This part holds a battery pack up against the underside of a ball feeder's deck, so that it neither drops nor rattles when the machine is carried. The pack weighs 150 g and measures 56 mm wide, 68 long and 19 deep, and it hangs from the deck's contact plane, which is the datum. Two bosses for 2.9 mm screws end in that plane, 88 mm apart, on the pack's long centre line. The cradle round the pack has gaps there that are 16.6 mm wide at the datum. A foam pad, 16 x 54 mm and 3 thick, goes between this part and the pack and should be squeezed to 2 mm. The place is damp but covered. Plan for 10,000 a year, and for replacing the pack with a screwdriver.

A pack's sleeve varies a little in size, so the strap sets a fixed depth and leaves the foam to take up the difference: 19 mm of pack and 2 mm of squeezed pad make it 21 mm deep inside. Its legs stand 69 mm apart, half a millimetre clear of the pack at each end.

Galvanised steel of 1.5 mm, 16 mm wide, passes the cradle's gaps and is far stiffer than the foam, so the pad does the springing. The feet turn outward onto the bosses, with a 3.2 mm screw hole in each and 6 mm from the hole's centre to the end.

A progressive die pierces it and bends first the feet, then the legs. The third hole, in the middle, is the die's pilot.

The part in build123d (millimetres):

```python
"""Battery strap."""

from build123d import *

BATTERY = (56, 68, 19)
PAD_SQUEEZED = 2
STRAP_W, STRAP_T, STRAP_BEND_R, STRAP_PITCH, STRAP_END, STRAP_CORNER_R = 16, 1.5, 1.5, 88, 6, 3
STRAP_DEPTH = BATTERY[2] + PAD_SQUEEZED
STRAP_INSIDE = BATTERY[1] + 1
SMALL_CLEAR = 3.2


def outline(corners, plane=Plane.XY):
    """A face through (u, v) corners; a third number rounds that corner."""
    with BuildSketch() as sketch:
        Polygon(*[corner[:2] for corner in corners], align=None)
        for u, v, *radius in corners:
            if radius:
                fillet(sketch.vertices().sort_by_distance((u, v, 0))[0], radius[0])
    return plane * sketch.sketch


def both_sides(half):
    """The corners of a symmetric outline, from those on its +u side."""
    return half + [(-u, *rest) for u, *rest in half[::-1]]


t, r, inside, end = STRAP_T, STRAP_BEND_R, STRAP_INSIDE / 2, STRAP_PITCH / 2 + STRAP_END
lower = [(inside + t, -STRAP_DEPTH - t, r + t), (inside + t, -t, r), (end, -t), (end, 0), (inside, 0, r + t), (inside, -STRAP_DEPTH, r)]
with BuildPart() as strap:
    extrude(outline(both_sides(lower), Plane.YZ), STRAP_W / 2, both=True)
    ends = strap.edges().filter_by(Axis.Z).group_by(Axis.Y)
    fillet(ends[0] + ends[-1], STRAP_CORNER_R)
    with Locations((0, -STRAP_PITCH / 2), (0, 0), (0, STRAP_PITCH / 2)):  # two screws, and the die's pilot
        Cylinder(SMALL_CLEAR / 2, 4 * STRAP_DEPTH, mode=Mode.SUBTRACT)

result = strap.part
```
